A robotic mower's vision computer gives off 5 W inside a sealed chassis with no fan, and this part must pass that heat to the enclosed air with a rise of no more than 50 K. The computer is a 90 x 60 mm board. Its flat shield can, 48 x 36 mm, ends level with four spacers, and that plane is the datum. Screws of 2.9 mm come from above and run through the spacers at ±40 and ±24 mm from the board's centre. Leads cross 24 mm above the datum, and nothing may stand out past the board's edges. The mower shakes on rough lawns. We need 60,000 a year.

Still air takes little heat, so area decides. Nine fins on a 90 x 60 mm base give about 0.021 m². At an assumed 6 W/m²K the rise is 5 / (0.021 x 6) = 40 K. The flat base alone has a quarter of that area and would give about four times the rise.

The section is constant, so it is extruded in 6063-T6, sawn to 60 mm and drilled. The fins taper from 2 to 1.4 mm, which helps the extrusion die, and stand at 8 mm pitch so that air can move between them. At 18 mm overall they stay 6 mm below the leads. The base is 3 mm thick and spreads heat from the can. Can and spacers are level only within their tolerances, and in a dry joint an air gap of 0.1 mm over the can would add 5 x 0.0001 / (0.028 x 0.00173) = 10 K, which is all that the 40 K leave. So the can gets a film of thermal grease, thick enough to fill that gap, before the sink is screwed down. At 1 W/mK the same gap costs 5 x 0.0001 / (1 x 0.00173) = 0.3 K, and the rise stays at about 40 K. The outer fins stop 33 mm from the centre, which leaves flat lands for the screw heads at 40 mm. The four holes are 3.4 mm.

The part in build123d (millimetres):

```python
"""Heat sink."""

import math
from build123d import *

SIDES = (1, -1)
COMPUTER = (90, 60, 8)
COMPUTER_HOLES = [(s * 40, t * 24) for s in SIDES for t in SIDES]
SINK_BASE, SINK_HIGH, SINK_FINS, SINK_PITCH = 3, 18, 9, 8


def tan(degrees):
    return math.tan(math.radians(degrees))


def outline_edges(corners, grow=0, z=0):
    """Lines and arcs through corners (x, y, radius), counter-clockwise, grown outward."""
    spots, turns = [Vector(c[0], c[1], z) for c in corners], []
    for k, corner in enumerate(corners):
        a, b = (spots[k] - spots[k - 1]).normalized(), (spots[(k + 1) % len(spots)] - spots[k]).normalized()
        angle = math.atan2(a.cross(b).Z, a.dot(b))
        out = Vector(a.Y + b.Y, -a.X - b.X).normalized()
        tip = spots[k] + out * (grow / math.cos(angle / 2))
        r = max(corner[2] + math.copysign(1, angle) * grow, 0.3) if len(corner) > 2 and corner[2] else 0
        leg = r * abs(math.tan(angle / 2))
        turns.append((tip - a * leg, tip - out * math.copysign(r / math.cos(angle / 2) - r, angle), tip + b * leg))
    edges = []
    for k, (start, middle, end) in enumerate(turns):
        edges.append(Edge.make_line(turns[k - 1][2], start))
        if (end - start).length > 1e-6:
            edges.append(Edge.make_three_point_arc(start, middle, end))
    return edges


def outline(corners, grow=0, z=0):
    return Wire(outline_edges(corners, grow, z))


def stepped(corners, *levels):
    """A solid through one outline at several levels (grow, z); its sides are true planes and cones."""
    rims = [outline_edges(corners, *level) for level in levels]
    faces = [Face(Wire(rims[0])), Face(Wire(rims[-1]))]
    for a, b in (pair for low, high in zip(rims, rims[1:]) for pair in zip(low, high)):
        if a.geom_type == GeomType.LINE:
            faces.append(Face(Wire.make_polygon([a @ 0, a @ 1, b @ 1, b @ 0])))
        elif abs(a.arc_center.X - b.arc_center.X) + abs(a.arc_center.Y - b.arc_center.Y) < 1e-6:
            faces.append(Face.revolve(Edge.make_line(a @ 0, b @ 0), math.degrees(a.length / a.radius), Axis(a.arc_center, (a % 0).cross(a % 0.5))))
        else:
            faces.append(Face.make_surface_from_curves(a, b))
    return Solid(Shell(faces)).fix()


def prism(corners, z0, z1, draft=0, grow=0):
    """The outline at z0, extruded to z1; it narrows by the draft on the way."""
    if not draft:
        return Solid.extrude(Face(outline(corners, grow, z0)), (0, 0, z1 - z0))
    return stepped(corners, (grow, z0), (grow - abs(z1 - z0) * tan(draft), z1))


def peg(d, z0, z1, at=(0, 0), draft=0):
    """A round of diameter d at z0 that runs to z1; it narrows by the draft on the way."""
    foot, high = Plane((at[0], at[1], z0), x_dir=(1, 0, 0), z_dir=(0, 0, z1 - z0)), abs(z1 - z0)
    return Solid.make_cone(d / 2, d / 2 - high * tan(draft), high, foot) if draft else Solid.make_cylinder(d / 2, high, foot)


def along_y(corners, y0, y1, draft=0, grow=0):
    """An outline in x and z, extruded along y."""
    return prism(corners, -y0, -y1, draft, grow).moved(Plane.XZ.location)


def sink_section():
    fins = [(k - (SINK_FINS - 1) / 2) * SINK_PITCH for k in range(SINK_FINS)]
    return [(-COMPUTER[0] / 2, 0), (COMPUTER[0] / 2, 0), (COMPUTER[0] / 2, SINK_BASE), *(p for x in reversed(fins) for p in ((x + 1, SINK_BASE), (x + 0.7, SINK_HIGH), (x - 0.7, SINK_HIGH), (x - 1, SINK_BASE))), (-COMPUTER[0] / 2, SINK_BASE)]


with BuildPart() as sink:
    add(along_y(sink_section(), -COMPUTER[1] / 2, COMPUTER[1] / 2))  # its foot, z = 0, meets the can through thermal grease
    add([peg(3.4, 0, SINK_BASE, at) for at in COMPUTER_HOLES], mode=Mode.SUBTRACT)

result = sink.part
```
